- Stands upright at the bottom of a furnace's hot zone and carries a live metal bridge that joins two heater bands.
- Datum: the hot zone's horizontal axis, measured downward.
- Bridge: underside at 470, 9.2 thick at the middle, with a 12.5 hole through it. With its clamps it weighs about 3.2 kg.
- Cage below: a steel cylinder of bore 1,100 and wall 3, at earth potential, with an 18.5 hole.
- Between them the post passes five thin metal shields. The smallest hole is 29.5.
- The heater circuit has 25 V. The bands may reach 1,400 °C.
- Vacuum of 0.01 Pa; no carbon near the charge.
- Three posts a furnace, 60 a year.

The post must insulate at heater temperature and hold up 3.2 kg, or 31 N. On the bridge's seat of 493 mm² that is under 0.1 MPa, so strength decides nothing. Alumina insulates, stands the heat and brings in no carbon.

Sixty a year don't repay a shaped die. A plain blank is pressed, turned while still soft, and fired. Every feature is therefore round and lies on one axis.

The body is 28 mm in diameter, which leaves 0.75 mm a side in the tightest shield. Its lower shoulder stands on the cage round the 18.5 mm hole. A flat shoulder on a curved wall touches first at its edge, so it lies at 549.8 mm instead of 550. An 18 mm spigot goes through the cage's wall and keeps the post in place.

On top, a 12 mm tenon locates the bridge with 0.5 mm of play. It is 6 mm long and ends 3.2 mm below the bridge's upper face. Both ends are chamfered by 1 mm to find their holes.

CAD program (FreeCAD, mm):

```python
"""Bridge post."""

from math import sqrt

import FreeCAD as App
import Part
from FreeCAD import Vector

CAGE_R = 553
CAGE_WALL = 3
SUPPORT_D = 18
SUPPORT_HEAD_D = 28
SUPPORT_HEAD = 8
BRIDGE_TOP = 470
BRIDGE_TENON = (12, 6)


def boss(d, z0, z1):
    return Part.makeCylinder(d / 2, z1 - z0, Vector(0, 0, z0))


def lead_in(part, size, *edges):
    """Chamfers the round edges at (diameter, z)."""
    rounds = [e for e in part.Edges if isinstance(e.Curve, Part.Circle)]
    return part.makeChamfer(size, [
        e for e in rounds
        if any(abs(2 * e.Curve.Radius - d) < 0.01 and abs(e.Curve.Center.z - z) < 0.01 for d, z in edges)
    ])


def on_cage(d):
    """The radius at which a flat shoulder of that diameter meets the cage's inside."""
    return sqrt((CAGE_R - CAGE_WALL) ** 2 - (d / 2) ** 2)


def make_bridge_post():
    """It stands in the cage and carries a bridge, so that the bands bear only their own weight."""
    head = boss(SUPPORT_HEAD_D, BRIDGE_TOP, on_cage(SUPPORT_HEAD_D))
    support = boss(SUPPORT_D, BRIDGE_TOP, CAGE_R + SUPPORT_HEAD)
    tenon = boss(BRIDGE_TENON[0], BRIDGE_TOP - BRIDGE_TENON[1], BRIDGE_TOP)
    part = head.fuse(support).fuse(tenon).removeSplitter()
    return lead_in(part, 1, (BRIDGE_TENON[0], BRIDGE_TOP - BRIDGE_TENON[1]), (SUPPORT_D, CAGE_R + SUPPORT_HEAD))


result = make_bridge_post()
Part.show(result)
```
